Design the follower lever of a bag gripper. A link pulls and pushes it through 63° and it carries one jaw.

Datum: pivot axis and back plane, jaws shut, X right, Y up, Z forward, in mm.

Two sealed bearings turn with it: 10 x 22 x 6 at Z 0 to 6, and 10 x 26 x 8 at Z 7 to 15. The larger must not creep forward. An 18 mm clamp washer sits round the pivot, 1 in front of Z 15.

The link pin stands at (0, 26.5): an 8 mm spigot 2.5 long, collar seated at Z 15, M5 screw. The jaw carrier lies on a flat at X = 6.5, facing right, with M5 screws at Y = -53.5 and -65.5 and 3 mm dowels, standing 4 out, at Y = -59.5 and -71, all at Z 7.5. A light switch flag needs a flat 18.5 from the pivot, facing right and 17.6° up, with M3 screws 5.5 and 15.5 above the foot of the perpendicular, Z 8.5.

The jaw brings 40 N, 103 below the pivot. Yearly need: 120.

Seven millimetres for the rear bearing and its gap plus eight for the front one give a 15 mm plate. It is S235, cut by laser, with both bearing seats and the link pin's seat machined in one set-up so that they line up.

The 22 mm seat runs through and opens to 26 mm for the front 8 mm. The step between them is the front bearing's shoulder. A washer on an M5 screw, 19 mm below the pivot, overlaps the outer ring and keeps it in. With an 18 mm washer there, 1 mm is left to the clamp washer at the pivot.

The hub's 18.5 mm radius leaves 5.5 mm round the larger seat. The straight flank from hub to pin lobe is the flag's seat. Its M3 holes are drilled only 5.1 mm deep, which keeps about 1 mm of metal to the bearing.

Below, the shank is 11 mm wide. At the upper carrier screw the jaw's load gives 40 × 49.5 / (10 × 11² / 6) = 10 MPa. The carrier's flat is milled.

The part in FreeCAD (millimetres):

```python
"""Right lever."""

import math
import FreeCAD as App
import Part
from FreeCAD import Vector

EDGE_BREAK = 0.5
LEAD_IN = 0.3
CORE = {3: 2.5, 4: 3.3, 5: 4.2, 6: 5, 8: 6.8}  # tap drills of metric threads
LINK_CRANK = 26.5
LEVER_T, LEVER_Z = 15, 9
LEVER_END, KNEE_R = 74, 8
SEAT_X, SEAT_STEP, SEAT_START = 6.5, 0.5, 48  # the milled seat of the jaw carrier
CARRIER_SCREWS = (53.5, 65.5)
RIGHT_HUB_R, RIGHT_LOBE_R, RIGHT_INNER, RIGHT_KNEE = 18.5, 10.5, 4.5, 46.5
RIGHT_FLANK = math.degrees(math.asin((RIGHT_HUB_R - RIGHT_LOBE_R) / LINK_CRANK))
RETAINER_Y = 19
M3_TAP = 4.3
M3_DRILL = 5.1
DOWEL_D = 3
DOWEL_PLAY = 0.03
DOWEL_HOLE_D = DOWEL_D + DOWEL_PLAY
DOWEL_DEPTH, DOWEL_CORE, DOWEL_DRILL = 5, 2.8, 6  # the reamed depth, and the drilled hole under it
LEVER_DOWELS = (59.5, 71)
RIGHT_BEARING_D, RIGHT_BEARING_W = 26, 8
SLIM_BEARING_D = 22
BEARING_PRESS = 0.015  # N7: the outer rings turn with the levers
SLIM_SEAT_D, RIGHT_SEAT_D = SLIM_BEARING_D - BEARING_PRESS, RIGHT_BEARING_D - BEARING_PRESS
PIN_D = 8
PIN_SEAT_DEPTH = 3
FLAG_OFFSET = 4.5
FLAG_SCREWS = (1, 11)
FLAG_Z, FLAG_SCREW_H = LEVER_Z, 8.5  # the flag's back is level with the lever's, and its screws lie 8.5 in front of that
UP, DOWN = Vector(0, 0, 1), Vector(0, 0, -1)


def polar(radius, angle, centre=(0, 0)):
    return (centre[0] + radius * math.cos(math.radians(angle)), centre[1] + radius * math.sin(math.radians(angle)))


def bearing_of(a, b):
    return math.degrees(math.atan2(b[1] - a[1], b[0] - a[0]))


def touch(point, centre, radius, side):
    """Where a line from the point touches the circle; side 1 is anticlockwise from the point, seen from the centre."""
    return polar(radius, bearing_of(centre, point) + side * math.degrees(math.acos(radius / math.dist(point, centre))), centre)


def arc(points):
    return Part.Arc(*[Vector(*p, 0) for p in points]).toShape()


def line(a, b):
    return Part.makeLine(Vector(*a, 0), Vector(*b, 0))


def right_lever_body():
    lobe, edge = (0, LINK_CRANK), SEAT_X + SEAT_STEP
    outer_knee, inner_knee = (edge, -RIGHT_KNEE), (-RIGHT_INNER, -RIGHT_KNEE)
    outer = [touch(outer_knee, (0, 0), RIGHT_HUB_R, 1), (RIGHT_HUB_R, 0), polar(RIGHT_HUB_R, RIGHT_FLANK)]
    nose = [polar(RIGHT_LOBE_R, angle, lobe) for angle in (RIGHT_FLANK, 90, 180 - RIGHT_FLANK)]
    inner = [polar(RIGHT_HUB_R, 180 - RIGHT_FLANK), (-RIGHT_HUB_R, 0), touch(inner_knee, (0, 0), RIGHT_HUB_R, -1)]
    edges = [arc(outer), line(outer[2], nose[0]), arc(nose), line(nose[2], inner[0]), arc(inner)]
    points = [inner[2], inner_knee, (-RIGHT_INNER, -LEVER_END), (edge, -LEVER_END), outer_knee, outer[0]]
    edges += [line(a, b) for a, b in zip(points, points[1:])]
    body = Part.Face(Part.Wire(edges)).extrude(Vector(0, 0, LEVER_T))
    knees = [Vector(*p, LEVER_T / 2) for p in (outer_knee, inner_knee)]
    return body.makeFillet(KNEE_R, [e for e in body.Edges if any((e.CenterOfMass - k).Length < 0.01 for k in knees)])


def carrier_holes(side, places):
    """The mouths of holes in the carrier's seat on a lever's edge, and their direction; side is -1 on the left lever."""
    return [(Vector(side * SEAT_X, -y, LEVER_T / 2), Vector(-side, 0, 0)) for y in places]


def flag_holes():
    inward = Vector(*polar(-1, RIGHT_FLANK), 0)
    return [(Vector(*polar(y + FLAG_OFFSET, 90 + RIGHT_FLANK, polar(RIGHT_HUB_R, RIGHT_FLANK)), FLAG_Z + FLAG_SCREW_H - LEVER_Z), inward)
            for y in FLAG_SCREWS]


def seat(d, depth, mouth, inward):
    """The room of a bore with its lead-in."""
    bore = Part.makeCylinder(d / 2, depth, mouth, inward)
    return bore.fuse(Part.makeCone(d / 2 + LEAD_IN, d / 2, LEAD_IN, mouth, inward))


def drilled_hole(d, depth, mouth, inward):
    """The room of a blind hole with its drill point."""
    core = d / 2
    tip = Part.makeCone(core, 0, core / math.tan(math.radians(70)), mouth + inward * depth, inward)
    return Part.makeCylinder(core, depth, mouth, inward).fuse(tip)


def tapped_hole(d, tap, drill, mouth, inward):
    """The room of a blind thread and its core hole."""
    return drilled_hole(CORE[d], drill, mouth, inward).fuse(Part.makeCylinder(d / 2, tap, mouth, inward))


def dowel_hole(mouth, inward):
    """The room of a blind reamed hole with its lead-in."""
    return drilled_hole(DOWEL_CORE, DOWEL_DRILL, mouth, inward).fuse(seat(DOWEL_HOLE_D, DOWEL_DEPTH, mouth, inward))


lever = right_lever_body()
lever = lever.makeChamfer(EDGE_BREAK, [e for e in lever.Edges if e.CenterOfMass.z > LEVER_T - 0.01])

rooms = [
    Part.makeBox(2 * SEAT_STEP, LEVER_END, LEVER_T, Vector(SEAT_X, -SEAT_START - LEVER_END, 0)),
    seat(SLIM_SEAT_D, LEVER_T, Vector(0, 0, 0), UP),
    seat(RIGHT_SEAT_D, RIGHT_BEARING_W, Vector(0, 0, LEVER_T), DOWN),
    Part.makeCylinder(5 / 2, LEVER_T, Vector(0, LINK_CRANK, 0)),
    Part.makeCylinder(5 / 2, LEVER_T, Vector(0, -RETAINER_Y, 0)),
    seat(PIN_D, PIN_SEAT_DEPTH, Vector(0, LINK_CRANK, LEVER_T), DOWN),
]
rooms += [Part.makeCylinder(5 / 2, 2 * SEAT_X, mouth, inward) for mouth, inward in carrier_holes(1, CARRIER_SCREWS)]
rooms += [tapped_hole(3, M3_TAP, M3_DRILL, mouth, inward) for mouth, inward in flag_holes()]
rooms += [dowel_hole(mouth, inward) for mouth, inward in carrier_holes(1, LEVER_DOWELS)]
for room in rooms:
    lever = lever.cut(room)

result = lever.removeSplitter()
Part.show(result)
```
